This arm sits on a wiper motor's output shaft and carries a link's ball round a 42.5 mm radius. Heights are from the arm's underside at the shaft. There the shaft has a serrated 1:3 cone, 10.2 mm across and 4 mm long, followed by an M8 thread that ends at 14 mm, with an 8 mm high nut. The ball's centre must be at 23 mm; its stud has an 8 mm shank and holds it 10 mm above its seat. Once a turn the link lies back over the shaft, its underside 4.5 mm below the ball's centre. The motor stalls at 25 N m, and near the dead centre the link can load the arm lengthwise with 2,000 N. Conditions are wet, and the yearly number is 50,000.

The link has to clear the thread's end. An 8 mm step at 35° lifts the ball to 8 + 5 + 10 = 23 mm and leaves 23 - 4.5 - 14 = 4.5 mm; a flat arm would hit.

It is stamped from 5 mm S355, 23 mm wide, with 5 mm inside bend radii, and zinc plated. The seat is milled to the shaft's taper, from 10.2 to 8.5 mm. The arm is 1 mm thicker than the cone is long, so the nut bears on the arm and draws it tight.

The lengthwise 2,000 N acts 20.5 mm above the middle of the strip beside the nut: 41 N m, or 428 MPa at the surface. That passes the 355 MPa yield, but the section needs 51 N m to yield right through, so only a small set should remain.

The part in CadQuery (millimetres):

```python
"""Crank."""

import math
import cadquery as cq

CRANK_RADIUS = 42.5
ARM_T, ARM_WIDE, ARM_BEND_R = 5, 23, 5  # a stall puts 590 N on the ball at mid-sweep, and up to 2000 N near the dead centre
CRANK_STEP = (15, 8, 35)
RIVET_D = 8
CONE_MOUTH = 10.2
CONE_HOLE = CONE_MOUTH - ARM_T / 3


def arm_outline(long):
    """Plan of the arm between its two holes on x."""
    half = ARM_WIDE / 2
    side = [(-half, 4.5), (-5, half), (long + 5, half), (long + half, 4.5)]
    return side + [(x, -y) for x, y in reversed(side)]


def stepped_arm(radius, step, hole_d):
    start, high, angle = step
    end = start + high / math.tan(math.radians(angle))
    shift = ARM_T / 2 * math.tan(math.radians(angle / 2))
    left, right = -ARM_WIDE, radius + ARM_WIDE

    # corners (x, z) of the bent strip
    low_under, low_top = (start + shift, 0), (start - shift, ARM_T)
    high_under, high_top = (end + shift, high), (end - shift, high + ARM_T)
    strip = (
        cq.Workplane("XZ")
        .polyline([
            (left, 0), low_under, high_under, (right, high),
            (right, high + ARM_T), high_top, low_top, (left, ARM_T),
        ])
        .close()
        .extrude(ARM_WIDE, both=True)
    )
    for (x, z), bend in [
        (low_top, ARM_BEND_R),
        (high_under, ARM_BEND_R),
        (low_under, ARM_BEND_R + ARM_T),
        (high_top, ARM_BEND_R + ARM_T),
    ]:
        strip = strip.edges(cq.selectors.NearestToPointSelector((x, 0, z))).fillet(bend)

    plan = (
        cq.Workplane("XY")
        .polyline(arm_outline(radius))
        .close()
        .extrude(high + ARM_T + 1, both=True)
        .edges("|Z")
        .fillet(2)
        .faces(">Z")
        .workplane(origin=(radius, 0, 0))
        .hole(hole_d)
    )
    return strip.intersect(plan)


cone = cq.Workplane(obj=cq.Solid.makeCone(CONE_MOUTH / 2, CONE_HOLE / 2, ARM_T))

result = stepped_arm(CRANK_RADIUS, CRANK_STEP, RIVET_D).cut(cone)
```
